The deck closes the top of a drying oven's insulated cabinet and is the floor of the hood above it, where wires must be tied down. With x from the middle, y back from the front and depths from its top face, in mm, it lies on the front panel's flange, fixed at x ±64 and ±192, y 10, and between sides 423 apart, fixed at y 80, 210 and 340, 12 down; the front panel's side flanges reach back to y 18. It carries the control panel at x −195, −105, 50 and 195, y 47, a terminal block at x −139 and −53, y 295, M4 earth studs, welded on, at x 45, y 100 and 320, and x −85, y 355, and sensor-tube clips at x −193.5 and 113.5, y 150 and 330, and x −100, y 84.5, while three 6.35 tubes rising at x −153, 134 and 158, y 397, and a strap at x −40 are held to its rear edge, 12 down, each tube by a clamp whose screw stands 8.5 from the tube's axis toward −x; 400 a year.

Many light things fasten to the deck, so it is mainly a plate with holes in the right places. I make it from 1.5 mm DC01 steel, laser-cut, bent and enamelled. The three earth studs, which are not drawn here, are welded on before the enamel, and it is kept off their threads.

Three flanges, 20 mm high, stiffen it. They point down, which leaves the top flat for control panel, terminal block and clips. The side flanges take the side panels' screws, and the rear one those of the strap and the tubes' clamps.

The deck ends at y 389. The tubes' front edges are at 397 − 3.2 = 393.8 mm, so they pass behind it with almost 5 mm to spare, and no holes are needed for them.

At the front the sheet stays flat and 423 mm wide, to lap the front panel's flange. The side flanges begin at y 19.5, clear of that panel's own.

Seven pairs of slots, 6 × 2.5 mm, hold the wires. Each pair leaves a bridge 7.5 mm wide, round which a cable tie is looped.

The part in CadQuery (millimetres):

```python
"""Deck."""

from math import cos, hypot, radians, sin, sqrt
import cadquery as cq

WIDTH = 426
FOOT_H, DECK_Z = 5, 427
SHEET = 1.5  # bent at a radius of one thickness
FLANGE, SIDE_FLANGE = 18, 20
INNER_W = WIDTH - 2 * SHEET
SETBACK = 2  # edges of base and deck behind the front face
SEAM = 10  # screw line from a folded panel's face
PILOT, CLEAR = 2.7, 4  # holes for the 3.5 tapping screws
SEAM_X = (-192, -64, 64, 192)
SILL_Y = (80, 210, 340)  # side screws into base and deck
SILL_Z = (FOOT_H + 12, DECK_Z - 12)
WALL = 5
BACK_Y = 330
REAR_Y = BACK_Y + WALL
PORT_Z = 106
LEG_T = 2
WELL_OFF = 104
SLAB = 50
SLAB_END = REAR_Y + LEG_T + SLAB
DECK_END = SLAB_END + 2
STRAP_X = -40
STRAP_SCREW_Z = SILL_Z[1]
PANEL_Y = 21
PANEL_SCREWS = [(x, PANEL_Y + 26) for x in (-195, -105, 50, 195)]
VALVE_Z = 544
GAUGE_X = 126.5
VALVE_OFF = 33
VALVE_X = (GAUGE_X - VALVE_OFF, GAUGE_X + VALVE_OFF)  # vacuum, vent
BOARD_AT = (-96, 295)
BOARD_PITCH = 86
TIE_SLOT, TIE_SPAN = (6, 2.5), 10  # each pair of slots leaves a bridge for a cable tie
DECK_TIES = {"left": (-105, 120, 0), "front": (STRAP_X, 160, 90), "middle": (STRAP_X, 240, 90), "rear": (STRAP_X, 350, 90),
             "inlet": (-10, 335, 90), "line": (-20, 290, 90), "slack": (20, 210, 0)}  # x, y, way
BULKHEAD_X = 153
BULKHEAD_Z = 37
TEE_ELBOW_L = 13
VALVE_FLATS = 25
CROSS_Z = 460  # height of the pipe cross on top of the tube at x 134
UNIT_SCREWS = [(BOARD_AT[0] + s * BOARD_PITCH / 2, BOARD_AT[1]) for s in (-1, 1)]
CROSS_X = VALVE_X[1] - VALVE_FLATS / 2 - TEE_ELBOW_L
RISERS = [((-BULKHEAD_X, BULKHEAD_Z), (-BULKHEAD_X, VALVE_Z)),
          ((CROSS_X, PORT_Z), (CROSS_X, CROSS_Z)),
          ((BULKHEAD_X, BULKHEAD_Z), (VALVE_X[1], VALVE_Z))]  # (x, z) of the lower and upper end
CLEAT_SCREW = 8.5
CLIP_SCREW = 9.5
LANE_X = -203
LANE_Y = (75, 365)
LIMIT_X = WELL_OFF
CLIPS = [(-100, LANE_Y[0], 90), *[(x, y, 0) for x in (LANE_X, LIMIT_X) for y in (150, 330)]]  # x, y, way
CLIP_SCREWS = [(x + CLIP_SCREW * cos(radians(way)), y + CLIP_SCREW * sin(radians(way))) for x, y, way in CLIPS]


def fold(edge, out, length, height, t=SHEET):
    """A flange and its bend, down along z. edge: the middle of the outer corner; out: the way it faces."""
    normal = cq.Vector(*out).cross(cq.Vector(0, 0, -1))
    m = sqrt(0.5)
    return (
        cq.Workplane(cq.Plane(origin=edge, xDir=out, normal=normal))
        .moveTo(-2 * t, 0)
        .threePointArc((-2 * t + 2 * t * m, 2 * t - 2 * t * m), (0, 2 * t))
        .lineTo(0, height)
        .lineTo(-t, height)
        .lineTo(-t, 2 * t)
        .threePointArc((-2 * t + t * m, 2 * t - t * m), (-2 * t, t))
        .close()
        .extrude(length / 2, both=True)
    )


def bore(d, points):
    return cq.Workplane("XY").pushPoints(points).circle(d / 2).extrude(-SHEET)


def cleat_screw(riser):
    """(x, z) of the cleat's screw in the deck's rear flange, beside a riser."""
    (x0, z0), (x1, z1) = riser
    dx, dz = x1 - x0, z1 - z0
    x = x0 + dx * (STRAP_SCREW_Z - z0) / dz
    length = hypot(dx, dz)
    return x - CLEAT_SCREW * dz / length, STRAP_SCREW_Z + CLEAT_SCREW * dx / length


def flange_screws():
    """(x, z) of the screws in the deck's rear flange."""
    return [(STRAP_X, STRAP_SCREW_Z), *[cleat_screw(riser) for riser in RISERS]]


end = DECK_END - 2 * SHEET
start = FLANGE + SHEET
lip = FLANGE - SETBACK

# The sheet, with a full-width lip at the front and its bend reliefs
deck = (
    cq.Workplane("XY", origin=(0, SETBACK, -SHEET))
    .box(INNER_W - 4 * SHEET, end - SETBACK, SHEET, centered=(True, False, False))
    .union(
        cq.Workplane("XY", origin=(0, SEAM, -SHEET))
        .box(INNER_W, lip, SHEET, centered=(True, True, False))
    )
    .cut(
        cq.Workplane("XY")
        .pushPoints([(s * INNER_W / 2, SEAM + (lip + SHEET) / 2) for s in (-1, 1)])
        .rect(6 * SHEET, SHEET)
        .extrude(-SHEET)
    )
)

# Side flanges with their pilot holes
for s in (-1, 1):
    deck = deck.union(fold((s * INNER_W / 2, (start + end) / 2, 0), (s, 0, 0), end - start, SIDE_FLANGE))
deck = deck.cut(
    cq.Workplane("YZ")
    .pushPoints([(y, FOOT_H - SILL_Z[0]) for y in SILL_Y])
    .circle(PILOT / 2)
    .extrude(WIDTH / 2, both=True)
)

# Rear flange: tubes and wires pass behind it
deck = deck.union(fold((0, DECK_END, 0), (0, 1, 0), INNER_W - 4 * SHEET, SIDE_FLANGE))
deck = deck.cut(
    cq.Workplane("XZ", origin=(0, DECK_END, 0))
    .pushPoints([(x, z - DECK_Z) for x, z in flange_screws()])
    .circle(PILOT / 2)
    .extrude(SHEET)
)

# Screw holes and cable tie slots in the sheet
deck = deck.cut(bore(CLEAR, [(x, SEAM) for x in SEAM_X]))
deck = deck.cut(bore(PILOT, [*PANEL_SCREWS, *UNIT_SCREWS, *CLIP_SCREWS]))
for x, y, way in DECK_TIES.values():
    deck = deck.cut(
        cq.Workplane("XY", origin=(x, y, 0))
        .transformed(rotate=(0, 0, way))
        .rarray(1, TIE_SPAN, 1, 2)
        .slot2D(*TIE_SLOT)
        .extrude(-SHEET)
    )

result = deck
```
